Design the lower half of a housing worn on the upper arm; a lid closes it 7.9 mm above its underside. Take x from the middle, y from one end and z from the underside. A 39 mm square board, 1.2 mm thick, lies centred at y = 22 with its underside at z = 3; pins reach 1.8 mm below it: those of the plug's header at x = 13 and 15, y = 11 to 29, those of a cell socket at x = -16.6, y = 13.5 to 17.5, and those of a 4 × 9 mm stop switch centred at x = 2.75, y = 36.5. Four M2 screws from underneath pass it at x = ±16.5, y = 5.5 and 38.5, into the lid. A charging socket and a power switch sit on a tongue of the board that runs out to y = 0.5, from x = -13.5 to 9.5; tongue and parts need an opening at y = 0, from x = -15.5 to 10. A plug's header projects to x = 25.2, centred at y = 20 on a board tongue 23.6 mm wide. Its two pegs reach 0.8 mm under the board at x = 22.7, y = 10.1 and 29.9. At the far end a stop button's stem, 5 × 3.2 mm, slides at x = 8.5, z = 6, and its 8 mm neck lands on the wall with 60 N. We build ten a year.

The board fixes the plan: 39 mm plus 0.5 mm of air and a 2 mm wall on each side makes 44 × 44 mm. I print the case in PETG on its floor, in 0.1 mm layers, because it is full of small steps and openings.

The floor is 1.4 mm thick. Under the deepest pins it has 0.6 mm pockets, which leave 0.4 mm of air below the pin ends. Four 5.6 mm posts carry the board at z = 3, and their holes are countersunk from below so that the screws lie flush.

On the plug's side the wall gives way to a sill that runs out to x = 25.2. The board's tongue lies on it, so a plug that is pressed down loads the case and doesn't bend the board, and two 2.4 mm holes take the pegs. A notch in the end wall guides the stop button's stem. The 8 mm neck is wider than the notch, so a blow ends on the wall. A lip 0.9 mm thick and 1.6 mm high locates the lid.

The part in FreeCAD (millimetres):

```python
"""Case."""

import FreeCAD as App
import Part
from FreeCAD import Vector

SLIDE_PLAY, LEAD_IN = 0.25, 0.3  # of printed fits, and at the mouths of seats
M2_CLEAR = 2.4
M2_SINK = 4.5
PCB_T = 1.2
CASE_W, CASE_L, CASE_H, CASE_R, CASE_CHAMFER = 44, 44, 22, 3.5, 0.6
CASE_WALL, CASE_FLOOR, CASE_SPLIT, CASE_LIP, CASE_PLAY = 2, 1.4, 7.9, (0.9, 1.6), 0.2
CASE_SLOT = (-15.5, 10)
BOARD_Z = 3
CASE_POST_D = 5.6
BOARD_TOP = BOARD_Z + PCB_T
BOARD_HOLES = [(x, y) for x in (-16.5, 16.5) for y in (-16.5, 16.5)]
CASE_SCREWS = [(x, CASE_L / 2 + y) for x, y in BOARD_HOLES]
CELL_SOCKET = (-16.6, 15.5)
PORT_PITCH = 2
PORT_AT = (13, 20)
PORT_BODY = (3, 12.2)
PORT_W = 22
PORT_H = 7.2
PLUG_PLAY = 0.1
PORT_BOSSES = [(9.7, -9.9), (9.7, 9.9)]
PORT_SEAT_W = 23.6
PORT_MOUTH = PORT_AT[0] + PORT_BODY[1]
STOP_X = 8.5
STOP_BAR = (34.5, 7)
STOP_STEM_W = 5
SWITCH_AT = (STOP_X - STOP_BAR[1] / 2 - SLIDE_PLAY, 36.5)
SWITCH_BODY = (4, 9, 3.5)
PIN_RELIEFS = [((PORT_AT[0] + PORT_PITCH / 2, PORT_AT[1]), (4.6, 20.6)), (CELL_SOCKET, (2.6, 6.6)),
               ((SWITCH_AT[0] - SWITCH_BODY[0] / 2, SWITCH_AT[1]), (5.6, 7.4))]
PIN_RELIEF_DEPTH = 0.6


def block(x0, x1, y0, y1, z0, z1):
    """A box between two corners."""
    return Part.makeBox(x1 - x0, y1 - y0, z1 - z0, Vector(x0, y0, z0))


def rounds(points, d, z0, z1):
    """Upright pins or holes at the points."""
    return [Part.makeCylinder(d / 2, z1 - z0, Vector(x, y, z0)) for x, y in points]


def case_block(wall, floor):
    """The case's outline, inset by wall and floor, with its long edges rounded."""
    body = block(wall - CASE_W / 2, CASE_W / 2 - wall, wall, CASE_L - wall, floor, CASE_H - floor)
    long_edges = [e for e in body.Edges if abs(e.CenterOfMass.y - CASE_L / 2) < 0.01]
    return body.makeFillet(CASE_R - wall, long_edges)


def case_shell():
    """Both halves in one, with the slot for charging socket and power switch, the header's window and the stop button's notch."""
    window, stem = PORT_W / 2 + CASE_PLAY, STOP_STEM_W / 2 + SLIDE_PLAY
    shell = case_block(0, 0)
    end_edges = [e for e in shell.Edges if abs(e.CenterOfMass.y - CASE_L / 2) > CASE_L / 2 - 0.01]
    shell = shell.makeChamfer(CASE_CHAMFER, end_edges)
    shell = shell.cut(case_block(CASE_WALL, CASE_FLOOR))
    shell = shell.cut(block(*CASE_SLOT, 0, CASE_WALL, CASE_FLOOR, CASE_SPLIT))
    shell = shell.cut(block(PORT_AT[0], CASE_W, PORT_AT[1] - window, PORT_AT[1] + window,
                            BOARD_TOP, BOARD_TOP + PORT_H + PLUG_PLAY))
    shell = shell.cut(block(STOP_X - stem, STOP_X + stem, CASE_L - CASE_WALL, CASE_L, BOARD_TOP, CASE_SPLIT))
    return shell.removeSplitter()


def lip_room(play):
    """The step by which the lid is located; it stops short of the slot, the window and the stop button's notch."""
    half, seat, stem = CASE_W / 2 - CASE_WALL + CASE_LIP[0] + play, PORT_SEAT_W / 2 + LEAD_IN - play, STOP_STEM_W / 2 + SLIDE_PLAY - play
    z0, z1 = CASE_SPLIT, CASE_SPLIT + CASE_LIP[1]
    room = block(-half, half, CASE_WALL + CASE_LIP[1] - play, CASE_L / 2 + half, z0, z1)
    room = room.cut(block(0, CASE_W, PORT_AT[1] - seat, PORT_AT[1] + seat, z0, z1))
    return room.cut(block(STOP_X - stem, STOP_X + stem, CASE_L / 2, CASE_L, z0, z1))


seat = [PORT_AT[1] + side * (PORT_SEAT_W / 2 + LEAD_IN) for side in (-1, 1)]
lower = block(-CASE_W, CASE_W, -CASE_L, 2 * CASE_L, -CASE_H, CASE_SPLIT)
lower = lower.fuse(lip_room(0)).removeSplitter()

case = case_shell().common(lower).removeSplitter()
case = case.fuse(block(CASE_W / 2 - CASE_R, PORT_MOUTH, *seat, 0, BOARD_Z)).removeSplitter()  # the sill
case = case.cut(block(PORT_AT[0], CASE_W, *seat, BOARD_Z, CASE_H))
bosses = [(PORT_AT[0] + x, PORT_AT[1] + y) for x, y in PORT_BOSSES]
case = case.cut(rounds(bosses, M2_CLEAR, CASE_FLOOR, BOARD_Z))
for (x, y), (w, l) in PIN_RELIEFS:
    case = case.cut(block(x - w / 2, x + w / 2, y - l / 2, y + l / 2,
                          CASE_FLOOR - PIN_RELIEF_DEPTH, CASE_FLOOR + PIN_RELIEF_DEPTH))
case = case.fuse(rounds(CASE_SCREWS, CASE_POST_D, CASE_FLOOR / 2, BOARD_Z)).removeSplitter()
case = case.cut(rounds(CASE_SCREWS, M2_CLEAR, 0, BOARD_Z))
for x, y in CASE_SCREWS:
    case = case.cut(Part.makeCone(M2_SINK / 2, M2_CLEAR / 2, (M2_SINK - M2_CLEAR) / 2, Vector(x, y, 0)))

result = case.removeSplitter()
Part.show(result)
```
